Between the knuckles of a robot hand a small support holds a suction cup and passes its air. It stands on the palm's floor, which is the datum for height; lengths run from the line through the two knuckle pins. The cup has an M8 stud 7 mm long, is 49 mm long itself, and its lip belongs 58 mm ahead of the pins, on an axis 13 mm above the floor. From behind comes the pump's 4.15 mm nozzle, which ends 3 mm behind the pins and is sealed in. The knuckles turn at 13 mm radius about pins 20 mm to each side, so 14 mm is free between them. The cup pulls with 42 N at 0.6 bar below atmosphere. 120 a year are needed.

The free gap decides the width: 12 mm leaves 1 mm to each knuckle and 2 mm of wall beside the M8 thread. With so little wall I want metal, so it is a milled 6061 block, 18 mm long and 21 high. Its front face lies 9 mm ahead of the pins, which puts the 49 mm cup's lip at 58.

One axis carries everything. From the front come 9 mm of M8 thread for the 7 mm stud, then its core hole, then a 4.2 mm bore right through. The nozzle enters that bore from behind for 6 mm, and sealant fills the fit, so no separate hose or fitting is needed.

Two M3 threads from below, 10 mm apart, hold it down. The cup's pull tips it with only 42 N × 13 mm = 0.55 N m. Their holes end almost 3 mm below the M8 thread, so they don't leak.

The model, in build123d:

```python
"""Cup post. x runs forward and z up; the origin lies 112 mm behind the line through the knuckle pins and 38 mm above the palm's floor."""

import math
from dataclasses import dataclass
from build123d import *

PITCH = {2.5: 0.45, 3: 0.5, 4: 0.7, 5: 0.8, 6: 1, 8: 1.25, 10: 1.5}
CLEARANCE = {2.5: 2.9, 2.9: 3.4, 3: 3.4, 4: 4.5, 5: 5.5, 6: 6.6, 8: 9, 10: 11}
COUNTERBORE = {2.5: 5.2, 2.9: 6.5, 3: 6.5, 4: 7.8, 5: 9.2, 6: 11, 8: 14, 10: 17.5}
TAPPING_PILOT = 2.3
CLINCH = {3: (4.2, 6.3, 1.5), 4: (5.4, 7.9, 2)}  # self-clinching nuts: shank, body, height
X, Y, Z = Vector(1, 0, 0), Vector(0, 1, 0), Vector(0, 0, 1)
UP = (Align.CENTER, Align.CENTER, Align.MIN)
DOWN = (Align.CENTER, Align.CENTER, Align.MAX)
CUT = Mode.SUBTRACT


def level(z):
    """Sketches in x, y; extrudes upward."""
    return Plane.XY.offset(z)


def frame(origin, z_dir, x_dir=None):
    return Location(Plane(origin, x_dir=x_dir or (Y if abs(Vector(z_dir).X) > 0.9 else X), z_dir=z_dir))


def facing(way, points):
    return [frame(p, way) for p in points]


def outline(plane, corners):
    """A face through corners (u, v) or (u, v, radius)."""
    points, runs = [Vector(c[0], c[1]) for c in corners], []
    for k, (p, corner) in enumerate(zip(points, corners)):
        radius = corner[2] if len(corner) > 2 else 0
        back, ahead = (points[k - 1] - p).normalized(), (points[(k + 1) % len(points)] - p).normalized()
        half = math.radians(back.get_angle(ahead)) / 2
        reach = radius / math.tan(half)
        runs.append([p + back * reach, p + (back + ahead).normalized() * (radius / math.sin(half) - radius), p + ahead * reach] if radius > 0 else [p])
    edges = []
    for run, following in zip(runs, runs[1:] + runs[:1]):
        if len(run) > 1:
            edges.append(Edge.make_three_point_arc(*run))
        if (following[0] - run[-1]).length > 1e-6:
            edges.append(Edge.make_line(run[-1], following[0]))
    face = Face(Wire(edges))
    return plane * (face if face.normal_at().Z > 0 else -face)


def rect(u0, u1, v0, v1, radius=0):
    return [(u0, v0, radius), (u1, v0, radius), (u1, v1, radius), (u0, v1, radius)]


def bore(d, depth, places):
    with Locations(*places):
        Cylinder(d / 2, depth, align=DOWN, mode=CUT)


def boss(d, height, places, mode=Mode.ADD):
    with Locations(*places):
        Cylinder(d / 2, height, align=UP, mode=mode)


@dataclass
class Screws:
    """A set of screws: each seat lies under a head and looks the way that the screw comes out; the thread begins at grip."""

    m: float
    length: float
    grip: float
    seats: list
    kind: str = "Cap"

    @property
    def name(self):
        return f"Tapping screw {self.m}x{self.length}" if self.kind == "Tapping" else f"{self.kind} screw M{self.m}x{self.length}"

    def at(self, depth):
        return [seat * Pos(0, 0, -depth) for seat in self.seats]

    def moved(self, by):
        return Screws(self.m, self.length, self.grip, [by * seat for seat in self.seats], self.kind)

    def mirrored(self):
        return Screws(self.m, self.length, self.grip, [reflect(seat) for seat in self.seats], self.kind)

    def clear(self, sink=0):
        bore(CLEARANCE[self.m], self.grip, self.seats)
        if sink:
            boss(COUNTERBORE[self.m] + (self.kind == "Button"), sink, self.seats, CUT)

    def tap(self, through=0):
        if self.kind == "Tapping":
            bore(TAPPING_PILOT, math.ceil(self.length - self.grip) + 2, self.at(self.grip))
            return
        depth = through or math.ceil(self.length - self.grip + max(1.5 * PITCH[self.m], 1))
        bore(self.m, depth, self.at(self.grip))
        if not through:
            bore(round(self.m - PITCH[self.m] + 0.01, 1), depth + 2.5 * PITCH[self.m], self.at(self.grip))

    def clinch(self, sheet):
        bore(CLINCH[self.m][0], sheet, self.at(self.grip))

    def threads(self):
        """For a bought part that takes these screws."""
        ends = zip(self.at(self.grip), self.at(math.ceil(self.length - self.grip + 0.7) + self.grip))
        return [{"male": False, "d": self.m, "pitch": PITCH[self.m], "from": list(a.position), "to": list(b.position)} for a, b in ends]


def reflect(place):
    """The same place on the other side of y = 0."""
    plane = Plane(place)
    origin, x_dir, z_dir = (Vector(v.X, -v.Y, v.Z) for v in (plane.origin, plane.x_dir, plane.z_dir))
    return Location(Plane(origin, x_dir=x_dir, z_dir=z_dir))


HAND_HALF = 46
PALM_T = 8
PALM_IN = HAND_HALF - PALM_T
CUP_Z = -25
POST_REAR = 103
POST_FRONT = 121
POST_SCREWS = Screws(3, 8, 4.5, facing(-Z, [(x, 0, -PALM_IN - 4.5) for x in (107, 117)]))

with BuildPart() as post:
    extrude(outline(level(-PALM_IN), rect(POST_REAR, POST_FRONT, -6, 6, 1)), 21)
    bore(8, 9, [frame((POST_FRONT, 0, CUP_Z), X)])  # M8 for the suction cup
    bore(6.8, 12, [frame((POST_FRONT, 0, CUP_Z), X)])
    bore(4.2, POST_FRONT - POST_REAR, [frame((POST_FRONT, 0, CUP_Z), X)])
    POST_SCREWS.tap()

result = post.part
```
